- Pivot barrel for one end of a cart's front bumper. It lets the bumper's end turn about 5 degrees and so work a switch.
- It turns about a fixed upright pin, 10 mm across, between two steel faces 101.9 mm apart.
- Two flanged plastic bushes run on the pin: 12 mm outside, 9 mm long, with a flange 18 mm across and 1 mm thick.
- A flat steel lever, 70 mm high, lies against the barrel's side, with its middle 9 mm above the barrel's, and is joined to it for good. Its face is 11 mm from the pin's axis.
- If the cart drives against a wall, each barrel takes 225 N.
- It must turn freely after years of dust, without grease.
- Two per cart: 120 a year.

Free turning matters more than strength here: the lever sits 9 mm high, so the upper bush takes 135 of the 225 N, and that is only 1.5 MPa. What the barrel has to do is keep both bushes in line.

I take 22 mm bright bar in S235. Its radius meets the lever's face at 11 mm, it needs no turning outside, and it welds easily. A 12 mm bore runs right through and is reamed in one pass, after the lever is welded on, so the two bush seats share one axis. That leaves a 5 mm wall under the weld. The reaming must not come first: the weld lies on one side and draws the barrel, and its top 3 mm run over the upper bush's seat.

The length is 99.5 mm. With a 1 mm flange at each end it comes to 101.5 mm, which leaves 0.4 mm of end play between the faces. A 0.5 mm lead-in at each mouth lets the bushes start straight.

CAD program (FreeCAD, mm):

```python
"""Bumper shoe."""

import FreeCAD as App
import Part
from FreeCAD import Vector

LEAD_IN = 0.5
SHOE_D = 22
SHOE_L = 99.5
SHOE_BUSH = (12, 9, 18, 1)


def turned(profile):
    """Revolves a closed (radius, z) profile about z."""
    points = [Vector(r, 0, z) for r, z in profile]
    face = Part.Face(Part.makePolygon(points + points[:1]))
    return face.revolve(Vector(0, 0, 0), Vector(0, 0, 1), 360)


def shoe_bore():
    """(radius, depth) of a bush's seat with its lead-in."""
    return [(SHOE_BUSH[0] / 2 + LEAD_IN, 0), (SHOE_BUSH[0] / 2, LEAD_IN)]


end = [(SHOE_D / 2, 0), *shoe_bore()]
shoe = turned(end + [(u, SHOE_L - z) for u, z in end[::-1]])

result = shoe
Part.show(result)
```
